We need the middle length of a turbomolecular pump's casing. It joins two flanges for good, vacuum-tight. Take the end of the lower flange's neck as height 0; the upper neck ends at 124 mm. Both necks have a bore of Ø330, and their outsides and ends will be turned to match yours.

The stator stack inside is Ø329 over the whole height, and the casing is lowered over it. Outside, the washers of the casing screws reach in to Ø349.6 at the foot of the lower neck, and a tool must pass down to them.

If the rotor jams, the casing takes 35 kN m of torque and must stay closed. In normal use it pulls the flanges together with about 90 kN to clamp the stack. Inside is vacuum with corrosive gas; outside is air at 1 bar. We build 400 pumps a year.

Turned from solid, this tube would start as 92 kg of steel and end at about 8 kg. I cut a strip of 12 mm plate by laser, roll it, weld the seam, and turn the bore, the outside and the ends. As rolled, the ring would not be round enough to pass over the stack; the 4 mm of extra plate lets the 8 mm wall be turned true. 304L suits the corrosive gas and keeps its strength at a weld.

The bore is Ø330, which leaves 0.5 mm around the stack. The outside is Ø346, inside the line of the washers. In a jam the wall sees 35,000,000 / (2π x 169² x 8) = 24 MPa of shear. The clamping pull adds 90,000 / 8,495 = 11 MPa of tension. Both are low for 304L, so the full-wall welds have a good margin.

Each end keeps a 2 mm land at the outside and is bevelled from there to the bore, 4 mm deep. With a matching neck this makes a V that opens inward. Welded from inside through the whole wall, it leaves no crevice facing the vacuum. The beads stand into the bore and the welds draw it in, so the bore is turned back to Ø330 through both welds before the casing is lowered over the stack.

The part in FreeCAD (millimetres):

```python
"""Shell."""

import FreeCAD as App
import Part
from FreeCAD import Vector

JOINT_Z = 228
SHELL_R = 173
SHELL_IN = 165
WELD_NECK, WELD_BEVEL, WELD_ROOT = 16, 4, 2  # V grooves, filled from inside
JOINT_T = 16
JOINT_GAP = 1  # the casing clamps the stator stack; this gap takes up the 0.5 by which the stack may be off
STACK_TOP = 401
SHELL_Z = JOINT_Z + JOINT_GAP + JOINT_T + WELD_NECK
SHELL_H = STACK_TOP - WELD_NECK - SHELL_Z


def turned(*points):
    """Revolves an outline of (radius, z) about z."""
    corners = [Vector(r, 0, z) for r, z in points]
    outline = Part.Face(Part.makePolygon(corners + corners[:1]))
    return outline.revolve(Vector(0, 0, 0), Vector(0, 0, 1), 360)


def seam(z, way):
    """A wall's end, bevelled for a butt weld from inside; way points into the wall"""
    return (SHELL_R, z), (SHELL_R - WELD_ROOT, z), (SHELL_IN, z + way * WELD_BEVEL)


piece = turned(*seam(0, 1)[::-1], *seam(SHELL_H, -1))

result = piece
Part.show(result)
```
